A drone's camera sits in a drum of 8 mm radius and 18 width, which is turned by hand from level to 60° down. The front half holds the camera and has 1.1 screw holes, 5.9 either side of the middle, in the upright plane through the tilt axis. Please design the rear half, 100,000 a year. From the axis, the belly's inner face is 3.9 below and begins 7.7 behind. A fixed plate is 8.5 above and reaches 9 behind; the leads swing in a slot 4.5 wide in its middle, which runs from 1.5 ahead of the axis to the plate's rear edge. A circuit board starts 13 behind. The drum must stop at both ends of its tilt against what is there. It turns in two open bearings, 4.2 wide, from 9.8 to 11.2 on either side. Three leads of 0.5 come out at the back, with a plug 5.5 wide already fitted.

Both stops can be one lug. It stands out behind the drum, 14 mm wide and about 1.5 thick, with its underside just above the belly when the camera looks ahead. At 60° its upper edge must meet the plate 8.5 up, and this sets its reach: (8.5 + 2.4 × cos 60°)/sin 60° = 11.2. That still passes the board.

The leads can't be threaded, since their plug is wider than any hole I would like in the drum. A slot 2.4 wide is therefore open to the split, and the leads are laid in before the halves close.

The piece is moulded in ABS with 1.1 walls, and carries its half of the 4 mm trunnions. Two tubes sink the screw heads deep inside, down to a seat 1.0 thick, so that 5 mm screws reach well into the front half. Tubes, slot and lug all face backward, so the mould simply opens.

The part in FreeCAD (millimetres):

```python
"""Camera back."""

import math
import FreeCAD as App
import Part
from FreeCAD import Vector

WALL = 1.1
THIN = 1.0
DRAFT = 0.75
INSIDE_R = 0.5
SMALL_CLEAR = 1.6
SMALL_HEAD_ROOM = 3.0
RING_GAP = 0.8
BELLY = 32
FLOOR = BELLY + WALL
CAMERA_Z = 37
CAMERA_TILT = 60
DRUM_R = 8
DRUM_HALF = 9
TRUNNION_D = 4
CRADLE_T = 1.4
DRUM_SCREW_Y = 5.9
DRUM_CABLE = (2.4, 2.6)
KEEPER_Z = 45.5
STOP_T = 1.5


def sin(angle):
    return math.sin(math.radians(angle))


def cos(angle):
    return math.cos(math.radians(angle))


def lean(height, draft=DRAFT):
    return abs(height) * math.tan(math.radians(draft))


def slab(y0, y1, z0, z1, root, tip, draft=DRAFT):
    """A drafted block along x that has the given outline at its tip, and grows toward its root."""
    wires = []
    for x, grow in ((root, lean(tip - root, draft)), (tip, 0)):
        a, b, c, d = y0 - grow, y1 + grow, z0 - grow, z1 + grow
        wires.append(Part.makePolygon([Vector(x, a, c), Vector(x, b, c), Vector(x, b, d), Vector(x, a, d), Vector(x, a, c)]))
    return Part.makeLoft(wires, True, True)


def post(d, root, tip, y):
    """A boss or a core pin along x: d across at its tip, and thicker toward its root, which is further out."""
    height = root - tip
    return Part.makeCone(d / 2, d / 2 + lean(height), height, Vector(tip, y, 0), Vector(1, 0, 0))


def bore(d, x0, x1, y):
    return Part.makeCylinder(d / 2, x1 - x0, Vector(x0, y, 0), Vector(1, 0, 0))


def round_bar(r, length):
    """A cylinder about y, centred on the origin, with its seam at -x."""
    return Part.makeCylinder(r, length, Vector(0, 0, -length / 2)).rotated(Vector(0, 0, 0), Vector(0, 1, 1), 180)


CRADLE_Y = DRUM_HALF + RING_GAP


def drum_form(wall=0.0):
    """Half of the camera's drum about y, as one solid that bulges toward x; with a wall, the room in it."""
    root, tip = (-1 if wall else 0), DRUM_R + 1
    half = DRUM_HALF - lean(DRUM_R + 1) - wall
    wide = half + lean(tip - root)
    outline = [(root, -wide), (tip, -half), (tip, half), (root, wide), (root, -wide)]
    wire = Part.makePolygon([Vector(x, y, -DRUM_R - 1) for x, y in outline])
    block = Part.Face(wire).extrude(Vector(0, 0, 2 * (DRUM_R + 1)))
    body = round_bar(DRUM_R - wall, 2 * DRUM_HALF + 2).common(block)
    rims = [e for e in body.Edges if not isinstance(e.Curve, Part.Line)]
    return body.makeFillet(INSIDE_R + WALL - wall, rims)


def drum_half():
    """The hollow half, with half of each trunnion."""
    trunnions = round_bar(TRUNNION_D / 2, 2 * (CRADLE_Y + CRADLE_T))
    room = Part.makeBox(2 * DRUM_R, 4 * DRUM_HALF, 2 * DRUM_R, Vector(0, -2 * DRUM_HALF, -DRUM_R))
    half = trunnions.common(room).fuse(drum_form()).removeSplitter()
    return half.cut(drum_form(WALL))


def cable_slot():
    """Open to the drum's split, so that the leads are laid in with their plug on."""
    half = DRUM_CABLE[0] / 2
    return slab(-half, half, DRUM_CABLE[1] - half, DRUM_R + 1, DRUM_R + 1, 0)


shell, inside = drum_half(), drum_form(WALL / 2)
under = FLOOR - CAMERA_Z
reach = (KEEPER_Z - CAMERA_Z - (under + STOP_T) * cos(CAMERA_TILT)) / sin(CAMERA_TILT)
tubes = [way * DRUM_SCREW_Y for way in (1, -1)]

back = shell
for y in tubes:
    back = back.fuse(post(SMALL_HEAD_ROOM + 2 * THIN, DRUM_R, 0, y).common(inside))
# the lug meets the belly at one end of the tilt and the keeper at the other
back = back.fuse(slab(-DRUM_HALF + 2, DRUM_HALF - 2, under + 0.04, under + STOP_T, DRUM_R - 1.3, reach, 0.55))
back = back.removeSplitter()
for y in tubes:
    back = back.cut(post(SMALL_HEAD_ROOM, DRUM_R + 1, THIN, y))
    back = back.cut(bore(SMALL_CLEAR, 0, DRUM_R, y))
back = back.cut(cable_slot())

result = back.removeSplitter()
Part.show(result)
```
